The thigh of a walking exoskeleton is adjusted for each patient: a lower member slides in a square tube, 15 mm up and 65 mm down from its middle setting, and carries the knee.

Heights z run along the thigh from the hip axis, at the middle setting; y is rearward:
- The tube's bore is 72 square; the tube ends at z = -285. The hip's plug reaches down to z = -104 in it. A window 10 wide in its front wall runs from z = -221 to -189.
- Three M6 clamp screws pass its rear wall on the centreline at z = -236, -251 and -266, into a nut plate inside the slide. They should also limit the travel.
- A key pad 25 wide hangs inside the front wall, down to z = -165.5.
- Two side screws bear on the slide at z = -190 and -222.
- The knee's plug, 62.95 square and 36 long, enters from below at z = -318, with M5 threads on its inner and rear sides. Above its lowest 18 mm it is forked round the board tray, and open 28 wide at front and rear, which clears the 20 wide nut plate.
- A board tray 49 × 46 stands in the plug's fork, up to z = -204.

Loads: 250 N m sideways and 217 N m fore and aft. The setting must be readable. 50 a year.

A square member that slides in a 72 mm bore and is hollow enough for a board tray starts best as box section: 73 square with 5.5 walls, in 6061. I skim it to 71.8 and hard anodise it against wear. A coat 0.05 thick adds 0.025 to each face, which makes it 71.85 and leaves 0.15 play.

It is 198 mm long. At the shortest setting its top stands at z = -105, 1 mm short of the hip's plug. Fully let out, its top stands at z = -185, still 5 mm above the higher side screw and with 100 mm inside the tube. The lower end is milled to 63.05 square, which the coat brings to 63, and 37 deep, for the plug, which eight countersunk M5 screws draw against the inner and rear walls.

The rear slot is 6.6 wide and 116 long, so its ends meet the outer clamp screws at both limits. A 28 mm slot in the front wall, open at the top, passes the key pad with 3.5 mm to spare at the shortest setting. Ticks 10 mm apart show the length, in the window or at the tube's end. Bare ticks would look the same in the window at 15 mm up as at 5 mm up, so each has a number under it, from 1 at the lowest to 10, 4 mm high and laser-marked after anodising. The solid has only the ticks, so the drawing must call for the numbers. The middle of the window then shows 7 at 15 mm up and 8 at 5 mm up. From 5 mm down the setting is read at the tube's end, where 1 appears first and 7 at 65 mm down. As 7 comes up in both places, a patient's record names the place too. With the screw holes taken out, both moments together stress the lower end under 30 MPa.

The part in build123d (millimetres):

```python
"""Left thigh slide."""

from dataclasses import dataclass, replace
from functools import cache
from build123d import *

CUT = Mode.SUBTRACT
HERE = Location()
IN = (-1, 0, 0)
BACK = (0, 1, 0)


def frame(origin, z, x=None):
    return Plane(origin, x_dir=x, z_dir=z).location


CAP, BUTTON, SUNK = "ISO4762", "ISO7380", "ISO10642"
PITCH = {3: 0.5, 4: 0.7, 5: 0.8, 6: 1, 8: 1.25}
CLEARANCE = {3: 3.4, 4: 4.5, 5: 5.5, 6: 6.6, 8: 9}  # ISO 273 medium
HEAD = {CAP: {3: 5.5, 4: 7, 5: 8.5, 6: 10, 8: 13}, BUTTON: {3: 5.7, 4: 7.6, 5: 9.5, 6: 10.5, 8: 14}, SUNK: {d: 2.24 * d for d in PITCH}}
SLIDE_PLAY = 0.15
PLUG_PLAY = 0.05


@dataclass(frozen=True)
class Screws:
    """A pattern of like screws. Each seat lies under a head, z pointing out; grip is what they pass before their thread bites."""
    kind: str
    d: int
    length: int
    grip: float
    seats: list
    sink: float = 0  # depth of the counterbore

    def at(self, *places):
        return replace(self, seats=[place * seat for place in places for seat in self.seats])

    def clear(self, wider=0):
        """Cuts the clearance holes, with their countersinks or counterbores."""
        r, head = (CLEARANCE[self.d] + wider) / 2, (HEAD[self.kind][self.d] + wider) / 2
        mouth = [(r, r - head), (head, 0)] if self.kind == SUNK else [(r, 0), (head + 0.25, 0)] if self.sink else [(r, 0)]
        top = [(mouth[-1][0], self.sink)] if self.sink else []
        turn([(0, -self.grip), (r, -self.grip), *mouth, *top, (0, self.sink)], CUT, self.seats)

    def tap(self, depth=None):
        """Cuts the tapped holes, 3 pitches past the tips unless a depth is given."""
        end = self.grip + depth if depth else self.length + 3.1 * PITCH[self.d]
        turn([(0, -self.grip), (self.d / 2, -self.grip), (self.d / 2, -end), (0, -end)], CUT, self.seats)


def screws(kind, d, length, grip, out, points, sink=0):
    return Screws(kind, d, length, grip, [frame(p, out) for p in points], sink)


THIGH_TRAVEL = (-15, 65)
TUBE = 78
TUBE_WALL = 3
TUBE_BORE = TUBE - 2 * TUBE_WALL
SLIDE_STOCK, SLIDE_WALL, SLIDE_CORNER, SLIDE_Z = 73, 5.5, 6.5, (-318, -120)
SLIDE, SLIDE_BORE = TUBE_BORE - SLIDE_PLAY, SLIDE_STOCK - 2 * SLIDE_WALL  # skimmed to run in the tube
SLIDE_SEAT = SLIDE_BORE + 1  # milled for the knee head's plug
PLUG = 36
PLUG_CORNER = 4.6
THIGH_WASHER = 2
THIGH_CLAMP = screws(BUTTON, 6, 16, 10, BACK, [(0, TUBE / 2 + THIGH_WASHER, z) for z in (-236, -251, -266)])


def plug_screws(kind, d, length, size, bore, across, end, way):
    """Two rows of four, which draw a plug against its tube's inner and rear walls."""
    rows = [end + way * depth for depth in (9, 27)]
    seats = [frame((-size / 2, y, z), IN) for z in rows for y in (-15, 15)] + [frame((x, size / 2, z), BACK) for z in rows for x in (-across, across)]
    return Screws(kind, d, length, (size - bore + PLUG_PLAY) / 2, seats)


SLIDE_SCREWS = plug_screws(SUNK, 5, 10, SLIDE, SLIDE_SEAT, 24, SLIDE_Z[0], 1)


def outline(points):
    """A polygon with rounded corners."""
    area = sum(a[0] * b[1] - a[1] * b[0] for a, b in zip(points, points[1:] + points[:1]))
    face = Face(Wire.make_polygon([p[:2] for p in (points if area > 0 else points[::-1])]))
    for x, y, *radius in points:
        if radius and radius[0]:
            face = face.fillet_2d(radius[0], [face.vertices().sort_by_distance((x, y, 0))[0]])
    return face


def box(x0, x1, y0, y1, r=0):
    return outline([(x0, y0, r), (x1, y0, r), (x1, y1, r), (x0, y1, r)])


def oblong(width, height, r=0, x=0, y=0):
    return box(x - width / 2, x + width / 2, y - height / 2, y + height / 2, r)


def slot(x, y, length, width, angle=0):
    with BuildSketch() as sketch:
        with Locations((x, y)):
            SlotOverall(length, width, rotation=angle)
    return sketch.face()


def inset(face, by):
    return Face(face.outer_wire().offset_2d(-by, kind=Kind.INTERSECTION)) if by else face


def prism(plane, faces, start, end, mode, at):
    """Sketches the faces on a plane and extrudes them from start to end."""
    plane = Plane(at * plane.offset(start).location)
    with BuildSketch(plane) as sketch:
        add(faces)
    extrude(sketch.sketch, amount=end - start, dir=plane.z_dir, mode=mode)


def along_y(faces, y0, y1, mode=Mode.ADD, at=HERE):
    prism(Plane.XZ, faces, -y1, -y0, mode, at)


def along_z(faces, z0, z1, mode=Mode.ADD, at=HERE):
    prism(Plane.XY, faces, z0, z1, mode, at)


def turn(profile, mode=Mode.ADD, places=(HERE,)):
    """Revolves a face, or a profile of (radius, z), about the z axis of each place."""
    if isinstance(profile, list):
        points = []
        for before, (r, z, *size), after in zip(profile[-1:] + profile, profile, profile[1:] + profile[:1]):
            corner = Vector(r, z)
            points += [corner + (Vector(*p[:2]) - corner).normalized() * size[0] for p in (before, after)] if size else [corner]
        profile = Face(Wire.make_polygon(points))
    with BuildPart(mode=Mode.PRIVATE) as round_body:
        with BuildSketch(Plane.XZ):
            add(profile)
        revolve(axis=Axis.Z)
    add([place * round_body.solid() for place in places], mode=mode)


def clamp_slot(across, heights, travel):
    """The slot in a slide whose ends meet the M6 clamp screws at both ends of its travel."""
    low, high = min(heights) + travel[0] - 3, max(heights) + travel[1] + 3
    return slot(across, (low + high) / 2, high - low, CLEARANCE[6], 90)


@cache
def make_left_thigh_slide():
    with BuildPart() as slide:
        section = oblong(SLIDE_STOCK, SLIDE_STOCK, SLIDE_CORNER)
        along_z((section & oblong(SLIDE, SLIDE)) - inset(section, SLIDE_WALL), *SLIDE_Z)
        along_z(oblong(SLIDE_SEAT, SLIDE_SEAT, PLUG_CORNER - 0.1), SLIDE_Z[0], SLIDE_Z[0] + PLUG + 1, CUT)
        along_y(box(-14, 14, -184, 0, 6), -SLIDE, 0, CUT)  # passes the key pad
        along_y(clamp_slot(0, [s.position.Z for s in THIGH_CLAMP.seats], THIGH_TRAVEL), 0, SLIDE, CUT)
        along_y([slot(0, z, 8, 1.2) for z in range(-280, -189, 10)], -SLIDE, 0.3 - SLIDE / 2, CUT)  # ticks, read in the window or at the tube's end; laser-marked 1 to 10 from the lowest, after anodising
        SLIDE_SCREWS.clear()
    return slide.part


def end(bench, on, by, at, out, row, **more):
    return {"on": on, "by": by, "at": bench.point(at), "out": bench.way(out), "row": bench.way(row), **more}


result = make_left_thigh_slide()
```
